Five a year: the front cover of a humanoid robot's right shoulder. Datum: the robot's middle on the floor; the right is −x, the front −y.

It is bonded to the chest cover at x −156, which carries two 4 mm pegs, 4 long, at y −141, z 1,260 and y −80, z 1,453. It stands on the belly cover at z 1,160 and meets the rear cover at y 0. An M5 screw comes from behind at x −168, z 1,255, through a plate whose front face is at y −78.

The arm's 70 mm actuator passes out sideways about y −12, z 1,320. Its mount fills a radius of 43 as far as x −199.

At x −240 a soft rubber cuff, 2.5 thick, clips on round an outline of y −123 to 111, z 1,190 to 1,425. The bracket that carries the arm turns with it beyond x −250, the upper arm itself beyond x −276. A person may lean on it with 120 N.

The double-curved shape and five a year point to printed PA12, then filled, sanded and painted. The wall is 3.5 mm.

At the chest seam a flange reaches 14 mm in from the skin and gives the adhesive its area. The lower peg gets a round 4.3 mm hole. The upper one, 202 mm away, gets a slot that points at it, because two prints of this size differ in length; across the slot the skins stay flush.

A 16 mm boss reaches back to the plate at y −78 and takes an M5 insert, so no screw shows in front.

The hard cover closes with a wall at x −240, 10 mm short of the turning bracket; its rim ends 6 mm short. The actuator passes through a 75 mm opening, about a third of which lies in the rear cover. Round the wall runs a rim with a lip 2 mm thick that overhangs by 4. It leaves a 2.5 mm groove for the cuff's flange, so the cuff stretches on without adhesive.

The part in build123d (millimetres):

```python
"""Shoulder front right."""

import math
from bisect import bisect
from functools import cache
from itertools import accumulate
from build123d import *

FAR = 2000                          # past the end of any piece
SIDES = (1, -1)                     # left, right
CLEAR = {2.2: 2.5, 2.5: 2.9, 2.9: 3.4, 3: 3.4, 3.5: 4, 4: 4.5, 5: 5.5, 6: 6.6, 8: 9}   # clearance holes
PILOT = {2.2: 1.7, 2.9: 2.3, 3.5: 2.7}                                                 # holes for thread-forming screws
PLAY = 0.3                          # round a printed seat
SEAM_RIB, SEAM_DEPTH = 8, 14        # flange behind a bonded seam
PEG_D, PEG_L = 4, 4                 # pegs that locate a bonded seam
PEG_FLOAT = 0.7                     # each way along its slot, for all but a seam's first peg


def corners(a, b, about=(0, 0)):
    return [(about[0] + s * a, about[1] + t * b) for s in SIDES for t in SIDES]


def grown(size, by):
    return size[0] + 2 * by, size[1] + 2 * by


def mirrored(*spots):
    return [(s * a, b) for s in SIDES for a, b in spots]


def centred(rows):
    return [(r[0], -r[1], *r[1:]) for r in rows]


PANEL_T = 2.5
PANEL_HOLE = 22.3                   # 22 mm panel devices, IEC 60947-5-1
NUT_ROOM, BUTTON_PAD_D = 36, 44
PELVIS_Z = (716, 830)
TORSO_WALL, TORSO_GAP, WAIST_SEAM_Z, SHOULDER_SEAM_X = 3.5, 0.2, 1160, 156
BELLY = centred([(PELVIS_Z[1], 156, -146, 140, 3, -12), (900, 168, -147, 134, 3, -12), (1000, 164, -150, 126, 3, -12), (1080, 169, -150, 124, 3, -12),
                 (1160, 187, -147, 124, 2.8, -12), (1250, 212, -128, 112, 2.6, -12)])
HALF_CHEST = [(0, -164, 142, 1164, 1486, 2.9, 1300), (100, -162, 140, 1165, 1485, 2.9, 1300), (170, -150, 130, 1172, 1470, 2.6, 1300),
              (240, -123, 111, 1190, 1425, 2.3, 1300), (285, -104, 92, 1208, 1399, 2.1, 1300), (325, -94, 82, 1218, 1388, 2, 1300)]
CHEST = [(-r[0], *r[1:]) for r in HALF_CHEST[:0:-1]] + HALF_CHEST
SOCKET_WALL_X = 238
CUFF_X, CUFF_WALL, CUFF_FLANGE, CUFF_LIP, CUFF_LIP_T = SOCKET_WALL_X + TORSO_WALL / 2, 2.5, 12, 4, 2
SHOULDER_PEGS = [(-141, 1260), (-80, 1453), (120, 1260), (40, 1460)]
STOPS, STOP_Y, BUTTONS, BUTTON_Y = mirrored((200, 1350)), 128, mirrored((40, 1390)), 142   # a stop button on each shoulder blade; reset and brake release between them
COLLAR = [(150, 1440), (118, 1474), (99, 1497), (93, 1515)]
STRAP_X, STRAP_W, STRAP_R, STRAP_AXIS_Z, STRAP_REACH = 118, 28, 164, 1335, 110
BEZEL_FRONT, BEZEL_ROOT, BEZEL_Z = (284, 222), (2 * SHOULDER_SEAM_X - 2, 238), 1305
SCREEN = ((0, 1298), (224, 156), -172, 34, corners(37.5, 37.5), 4, (-11, 11))   # VESA 75
SENSOR_BAR = ((0, 1440), (300, 32), -146, 34, mirrored((40, 0)), 3, (-11, 11))
NICHE_FLOOR = 4
PLUG_ROOM = (26, 20)
FRONT_BOSSES, BACK_BOSSES = mirrored((168, 1255), (55, 880)), mirrored((114, 1290), (114, 1010))
FAN = 60
FAN_Y = 118
FANS = mirrored((42, 1300))
FAN_HOLES = [(-25, -25), (25, 25)]
NECK_Y, NECK_Z, NECK_R, NECK_GAP = 10, 1515, 88, 2.5   # pan and tilt cross in the middle of the neck's ball
UPRIGHT_Y = (-75, 65)
PLATE_T = 3
PLATE_Y = UPRIGHT_Y[0] - PLATE_T
SHOULDER_Z = 1320
PITCH_Y = -12
JOINT_D = 70
WAY = {"x": (1, 0, 0), "y": (0, 1, 0), "z": (0, 0, 1)}
STANDING = Plane((0, 0, 0), x_dir=(0, 0, 1), z_dir=(0, 1, 0))     # rows of z, x, y
MIDDLE = [(0, 0)]
CUT, KEEP = Mode.SUBTRACT, Mode.INTERSECT
ALL = (-FAR, FAR)


def across(axis, place):
    """The plane square to an axis; a sketch on it uses the other two coordinates, in the order x, y, z."""
    return {"x": Plane.YZ.offset(place), "y": Plane.XZ.offset(-place), "z": Plane.XY.offset(place)}[axis]


def prism(axis, span, sketch, mode=Mode.ADD):
    extrude(across(axis, span[0]) * sketch, amount=span[1] - span[0], dir=WAY[axis], mode=mode)


def circles(d, at=MIDDLE):
    with BuildSketch() as sketch:
        with Locations(*at):
            Circle(d / 2)
    return sketch.sketch


def rectangles(size, at=MIDDLE, r=0):
    with BuildSketch() as sketch:
        with Locations(*at):
            RectangleRounded(*size, r) if r else Rectangle(*size)
    return sketch.sketch


def rods(axis, span, d, at=MIDDLE, mode=Mode.ADD):
    prism(axis, span, circles(d, at), mode)


def bores(axis, span, d, at=MIDDLE):
    rods(axis, span, d, at, CUT)


def pads(axis, span, size, at=MIDDLE, r=0, mode=Mode.ADD):
    prism(axis, span, rectangles(size, at, r), mode)


def pockets(axis, span, size, at=MIDDLE, r=0):
    pads(axis, span, size, at, r, CUT)


def block(x=ALL, y=ALL, z=ALL, mode=Mode.ADD):
    pads("z", z, (x[1] - x[0], y[1] - y[0]), [(sum(x) / 2, sum(y) / 2)], mode=mode)


def around(middle, width):
    return middle - width / 2, middle + width / 2


def shifted(spots, by):
    return [(a + by[0], b + by[1]) for a, b in spots]


def section(x, y0, y1, z0, z1, above, below, mid, taper):
    """The outline across X at x: y0 to y1 wide at height mid, z0 to z1 high. Fullness 2 is an ellipse, 6 nearly square; the lower half narrows by taper."""
    y, half, edges = (y0 + y1) / 2, (y1 - y0) / 2, []
    for high, power, lean in ((z1 - mid, above, 0), (z0 - mid, below, taper)):
        turns = [k * math.pi / 400 for k in range(401)]
        rise = [math.sin(t) ** (2 / power) if 0 < k < 400 else 0 for k, t in enumerate(turns)]
        fine = [Vector(x, y + (half - lean * r * r) * math.copysign(abs(math.cos(t)) ** (2 / power), math.cos(t)), mid + high * r) for t, r in zip(turns, rise)]
        run = [0, *accumulate((b - a).length for a, b in zip(fine, fine[1:]))]
        spots = [(bisect(run, s := run[-1] * k / 14) - 1, s) for k in range(1, 14)]
        points = [fine[0], *(fine[i] + (fine[i + 1] - fine[i]) * ((s - run[i]) / (run[i + 1] - run[i])) for i, s in spots), fine[-1]]
        ways = [Vector(0, 0, way * high).normalized() * (run[-1] / 14) for way in (1, -1)]
        edges.append(Edge.make_spline(points, ways, parameters=list(range(15)), scale=False))
    return Wire(edges)


def rounded(row, depth, how):
    """Rows that close an end over depth: a "dome", a "disc" about Z, or "flat" with an edge of that radius."""
    x, y0, y1, z0, z1, *rest, mid, taper = row
    y, rows = (y0 + y1) / 2, []
    for f in (0.15, 0.3, 0.45, 0.6, 0.72, 0.82, 0.9, 0.96, 0.99, 1):
        fy, fz = {"dome": (f, f), "disc": (f, (1 - (1 - f * f) ** 1.75) ** (1 / 3.5)), "flat": (1, 1)}[how]
        edge = abs(depth) * (1 - f) * (how == "flat")
        rows.append((x + depth * (1 - math.sqrt(1 - f * f)), y + (y0 - y) * fy + edge, y + (y1 - y) * fy - edge,
                     mid + (z0 - mid) * fz + edge, mid + (z1 - mid) * fz - edge, *rest, mid, taper * fy))
    return rows


def even(rows):
    """Rows at even steps, on curves that pass through the given ones and never overshoot them."""
    steps = [math.hypot(b[0] - a[0], max(abs(v - u) for u, v in zip(a[1:5], b[1:5]))) for a, b in zip(rows, rows[1:])]
    rates = [[(v - u) / h for u, v in zip(a, b)] for a, b, h in zip(rows, rows[1:], steps)]
    slopes = [rates[0], *([2 * p * q / (p + q) if p * q > 0 else 0 for p, q in zip(a, b)] for a, b in zip(rates, rates[1:])), rates[-1]]
    out, count = [], min(max(round(sum(steps) / 10), 16), 40)
    for i in range(count):
        s, k = i * sum(steps) / (count - 1), 0
        while k < len(steps) - 1 and s > steps[k]:
            s, k = s - steps[k], k + 1
        t, h = s / steps[k], steps[k]
        out.append([(1 + 2 * t) * (1 - t) ** 2 * a + t * (1 - t) ** 2 * h * p + t * t * (3 - 2 * t) * b + t * t * (t - 1) * h * q
                    for a, b, p, q in zip(rows[k], rows[k + 1], slopes[k], slopes[k + 1])])
    return out


def skin(rows, inset=0, start=None, end=None, on=Plane.XY):
    """A smooth solid through rows, or the room that lies inset inside it. start and end are (depth, kind) of a rounded end."""
    rows = [(*r[:5], *(r[5] if isinstance(r[5], tuple) else (r[5], r[5])), r[6], r[7] if len(r) > 7 else 0) for r in rows]
    rows = (rounded(rows[0], *start) if start else rows[:1]) + rows[1:-1] + (rounded(rows[-1], -end[0], end[1])[::-1] if end else rows[-1:])
    first, length = rows[0][0], rows[-1][0] - rows[0][0]
    drawn_in = lambda value, middle: value - inset * (value - middle) / math.hypot(value - middle, inset)
    return Solid.make_loft([on * section(x + inset * (1 - 2 * (x - first) / length), drawn_in(y0, (y0 + y1) / 2), drawn_in(y1, (y0 + y1) / 2),
                                         drawn_in(z0, mid), drawn_in(z1, mid), above, below, mid, taper)
                            for x, y0, y1, z0, z1, above, below, mid, taper in even(rows)])


def seam_ribs(deep, **seams):
    """The flanges behind bonded seams: slabs, less the deep room of the cover."""
    with BuildPart() as ribs:
        for axis, places in seams.items():
            for place in places:
                block(**{axis: around(place, SEAM_RIB)})
        for room in deep:
            add(room, mode=CUT)
    return ribs.part


def peg_holes(points):
    """A round hole for a seam's first peg, and slots that point at it for the others: they keep the skins flush, and let the two prints differ in length."""
    (a0, b0), *others = points
    with BuildSketch() as sketch:
        with Locations((a0, b0)):
            Circle((PEG_D + PLAY) / 2)
        for a, b in others:
            with Locations((a, b)):
                SlotCenterToCenter(2 * PEG_FLOAT, PEG_D + PLAY, rotation=math.degrees(math.atan2(b - b0, a - a0)))
    return sketch.sketch


def tile(shell, pegs=(), holes=(), **limits):
    """The part of a cover that is printed in one piece. pegs and holes: seams, each as axis, place, the way that its pegs point, and their spots."""
    with BuildPart() as part:
        add(shell)
        block(**limits, mode=KEEP)
        for axis, place, sign, points in pegs:
            extrude(across(axis, place) * circles(PEG_D, points), amount=PEG_L, dir=Vector(WAY[axis]) * sign)
            tips = part.edges(Select.LAST).filter_by(GeomType.CIRCLE).group_by(Axis((0, 0, 0), Vector(WAY[axis]) * sign))[-1]
            chamfer(tips, 0.6)
        for axis, place, _, points in holes:
            prism(axis, around(place, 2 * (PEG_L + PLAY)), peg_holes(points), CUT)
    return part.part


def unit_housing(size, middle, span, rim):
    with BuildPart() as housing:
        pads("y", span, size, [middle], rim)
        fillet(housing.edges().group_by(Axis.Y)[0], rim / 2)
    return housing.part


def niche(unit, rim=0, back=0):
    """A seat for a unit that goes in from the front and is screwed from behind; with a rim it stands out as a box that reaches to back."""
    middle, size, front, depth, screws, screw, sockets = unit
    floor = front + depth
    if rim:
        add(unit_housing(grown(size, rim), middle, (front, back), rim))
    if rim and back > floor + NICHE_FLOOR:
        pockets("y", (floor + NICHE_FLOOR, back + 30), size, [middle], 4)
    pockets("y", (front - 30, floor), grown(size, PLAY), [middle], 2)
    bores("y", (floor - 1, floor + NICHE_FLOOR + 1), CLEAR[screw], shifted(screws, middle))
    pockets("y", (floor - 1, floor + NICHE_FLOOR + 1), (sockets[-1] - sockets[0] + PLUG_ROOM[0], PLUG_ROOM[1]), [middle], 3)


def niche_backing(unit):
    """Takes a niche's walls out of a cover's room."""
    middle, size, front, depth, *_ = unit
    pockets("y", (front - 40, front + depth + NICHE_FLOOR), grown(size, NICHE_FLOOR), [middle], 4)


@cache
def belly_skin(inset=0):
    return skin(BELLY, inset, on=STANDING)


def cover_bosses(low, high):
    """Takes the bosses between two heights out of the torso's room."""
    bores("y", (-FAR, PLATE_Y), 16, [p for p in FRONT_BOSSES if low < p[1] < high])
    bores("y", (UPRIGHT_Y[1], FAR), 18, [p for p in BACK_BOSSES if low < p[1] < high])


def cover_holes(low, high):
    """Holes for the front's M5 inserts and the back's screws."""
    back = [p for p in BACK_BOSSES if low < p[1] < high]
    bores("y", (PLATE_Y - 12, PLATE_Y + 1), 6, [p for p in FRONT_BOSSES if low < p[1] < high])
    bores("y", (UPRIGHT_Y[1] - 1, FAR), CLEAR[5], back)
    bores("y", (UPRIGHT_Y[1] + 6, FAR), 11, back)


def collar(inset):
    with BuildPart() as part:
        with BuildSketch(Plane.XZ.offset(-NECK_Y)):
            with BuildLine():
                flank = Spline(*((r - 1.3 * inset, z) for r, z in COLLAR))
                Polyline(flank @ 1, (0, COLLAR[-1][1]), (0, COLLAR[0][1] - 30), (COLLAR[0][0] - 1.3 * inset - 40, COLLAR[0][1] - 30), flank @ 0)
            make_face()
        revolve(axis=Axis((0, NECK_Y, 0), (0, 0, 1)))
        block(y=(-114 + inset, 112 - inset), mode=KEEP)
    return part.part


def cuff_seat(inset):
    """The outline of the shoulder's wall, drawn in all round."""
    _, y0, y1, z0, z1, full, mid = HALF_CHEST[3]
    return Plane.YZ.to_local_coords(Face(section(0, y0 + inset, y1 - inset, z0 + inset, z1 - inset, full, full, mid, 0)))


@cache
def chest():
    with BuildPart() as cavity:
        add(skin(CHEST, TORSO_WALL))
        add(belly_skin(TORSO_WALL))
        add(collar(TORSO_WALL))
        add(seam_ribs([skin(CHEST, SEAM_DEPTH), belly_skin(SEAM_DEPTH)], x=(-SHOULDER_SEAM_X, SHOULDER_SEAM_X), z=(WAIST_SEAM_Z,)), mode=CUT)
        cover_bosses(WAIST_SEAM_Z, FAR)
        niche_backing(SENSOR_BAR)
        for s in SIDES:
            block(x=sorted((s * (CUFF_X - TORSO_WALL), s * FAR)), mode=CUT)
        pockets("y", (FAN_Y, FAR), (FAN + 4, FAN + 4), FANS, 6)   # fan ducts
        rods("y", (FAN_Y - 1, FAN_Y + 16), FAN - 3, FANS)
        with BuildSketch(*(Plane.YZ.offset(s * STRAP_X) for s in SIDES)):   # the wall goes on under the straps' seats
            add(rectangles((2 * (STRAP_REACH + TORSO_WALL), 100), [(0, STRAP_AXIS_Z + 160)]))
            add(circles(2 * (STRAP_R - TORSO_WALL), [(0, STRAP_AXIS_Z)]), mode=CUT)
        extrude(amount=STRAP_W / 2 + TORSO_WALL, both=True, mode=CUT)
    with BuildPart() as shell:
        add(skin(CHEST))
        add(belly_skin())
        add(collar(0))
        for s in SIDES:
            with BuildSketch(Plane.YZ.offset(s * STRAP_X)):
                add(circles(2 * STRAP_R, [(0, STRAP_AXIS_Z)]))
                add(rectangles((2 * STRAP_REACH + 2, 200), [(0, STRAP_AXIS_Z + 160)]), mode=KEEP)
            extrude(amount=STRAP_W / 2 + 6, both=True)
        with BuildSketch(*(Plane.YZ.offset(s * STRAP_X) for s in SIDES)):   # seats of the straps
            add(rectangles((2 * STRAP_REACH + 1, 100), [(0, STRAP_AXIS_Z + 160)]))
            add(circles(2 * STRAP_R + 0.1, [(0, STRAP_AXIS_Z)]), mode=CUT)
        extrude(amount=STRAP_W / 2 + PLAY, both=True, mode=CUT)
        for places, y in ((STOPS, STOP_Y), (BUTTONS, BUTTON_Y)):
            rods("y", (UPRIGHT_Y[1], y), BUTTON_PAD_D, places)
        add(cavity.part, mode=CUT)
        for places, y in ((STOPS, STOP_Y), (BUTTONS, BUTTON_Y)):
            bores("y", (UPRIGHT_Y[1], y - PANEL_T), NUT_ROOM, places)
            bores("y", (UPRIGHT_Y[1], FAR), PANEL_HOLE, places)
        loft([across("y", y) * rectangles(size, [(0, BEZEL_Z)], r) for y, size, r in
              ((SCREEN[2], BEZEL_FRONT, 14), (SCREEN[2] + 8, grown(BEZEL_FRONT, 6), 18), (SENSOR_BAR[2], BEZEL_ROOT, 20), (-88, BEZEL_ROOT, 20))], ruled=True)
        pockets("y", (SCREEN[2] + SCREEN[3] + NICHE_FLOOR, -80), grown(BEZEL_ROOT, -6), [(0, BEZEL_Z)], 14)
        niche(SCREEN)
        niche(SENSOR_BAR)
        block(z=(0, WAIST_SEAM_Z), mode=CUT)
        bores("z", (NECK_Z - 45, FAR), 2 * (NECK_R + NECK_GAP), [(0, NECK_Y)])
        block(x=(-CUFF_X, CUFF_X), mode=KEEP)
        for s in SIDES:
            prism("x", around(s * (CUFF_X + CUFF_WALL / 2), CUFF_WALL), cuff_seat(CUFF_FLANGE))
            prism("x", around(s * (CUFF_X + CUFF_WALL + CUFF_LIP_T / 2), CUFF_LIP_T), cuff_seat(CUFF_FLANGE - CUFF_LIP))
            prism("x", around(s * (CUFF_X + 10), 20), cuff_seat(CUFF_FLANGE + TORSO_WALL), CUT)
        bores("x", around(0, 2 * SOCKET_WALL_X + 10), JOINT_D + 5, [(PITCH_Y, SHOULDER_Z)])
        cover_holes(WAIST_SEAM_Z, FAR)
        pockets("y", (FAN_Y + 12, FAR), (38, 5), [(x, z + 9 * k) for x, z in FANS for k in range(-2, 3)], 2)
        bores("y", (FAN_Y - 1, FAN_Y + 13), PILOT[3.5], [p for fan in FANS for p in shifted(FAN_HOLES, fan)])
    return shell.part


FRONT = (-FAR, -TORSO_GAP)


@cache
def make_shoulder_front_left():
    return tile(chest(), holes=[("x", SHOULDER_SEAM_X, 1, SHOULDER_PEGS[:2])], x=(SHOULDER_SEAM_X, FAR), y=FRONT)


piece = make_shoulder_front_left()

with BuildPart() as part:
    add(piece)
    mirror(about=Plane.YZ, mode=Mode.REPLACE)

result = part.part
```
